Two coils stand side by side on the core of our dry-type transformer, and their outer windings can be 480 V apart. We want a solid sheet between them.

Use the middle of the core window as datum. The coil axes are 103 mm to the left and right. Each coil is 192 mm wide and 270 mm deep with 55 mm corner radii, so 14 mm is left between the flat sides. Upright sticks 6 mm thick fill that gap on each side of the sheet, 66 mm in front of and behind the middle. They also keep air passages open.

The lower yoke's top face is 130 mm below the datum. The upper yoke comes 130 mm above it and is laced in sheet by sheet after your part is in place. The coils are 234 mm high.

The insulation is rated for a 10 kV impulse, with hot spots to 220 °C. Yearly need: 2,000, one per unit.

This is a plain sheet, 220 mm deep, 258 mm high and 2 mm thick, die-cut from aramid paper, which insulates at 220 °C. The thickness is what the sticks leave: 14 - 2 x 6 = 2 mm. They hold it upright, so it needs no fixing before it is varnished.

The coils' flat sides end 80 mm from the middle, and the sheet runs on to 110 mm. There the rounded corners have already opened the gap between the coils from 14 to 32 mm, so the sheet covers the whole of the narrow part.

It stands on the lower yoke and covers the coils' full 234 mm with some to spare at both ends. At the top it stops 2 mm below the upper yoke, so the yoke's sheets can be laced in without catching it. The corners have a 3 mm radius.

The model, in build123d:

```python
"""Coil partition. It stands in the window between the two primaries, which are 480 V apart.

It is drawn lying flat: x runs along its depth, y up its height and z through its thickness, to the right.
The origin is the middle of its left face, 1 mm to the left of the middle of the window and 1 mm below it.
"""

from build123d import *

ROUNDING = 3  # radius of the sheet's corners
BORE = (43, 62, 2)  # half width, half depth and corner radius of the tube's bore
TUBE_WALL, LAYERS, DUCT, BARRIER = 2, 10, 10, 1  # LAYERS: the build on either side of a winding's end duct
SPACER = 6
PARTITION_W, PARTITION_H = 220, 258
LEG_PITCH = 206


def grown(outline, build, end_duct=0):
    """A coil outline after a further build all round and a duct at front and back."""
    half_w, half_d, radius = outline
    return half_w + build, half_d + build + end_duct, radius + build


SECONDARY_IN = grown(BORE, TUBE_WALL)
OUTER_SECONDARY_IN = grown(SECONDARY_IN, LAYERS, DUCT)
SECONDARY_OUT = grown(OUTER_SECONDARY_IN, LAYERS)
PRIMARY_IN = grown(SECONDARY_OUT, BARRIER + DUCT)
PRIMARY_OUT = grown(PRIMARY_IN, 2 * LAYERS, DUCT)
PARTITION = LEG_PITCH - 2 * (PRIMARY_OUT[0] + SPACER)

with BuildPart() as board:
    with BuildSketch():
        RectangleRounded(PARTITION_W, PARTITION_H, ROUNDING)
    extrude(amount=PARTITION)

result = board.part
```
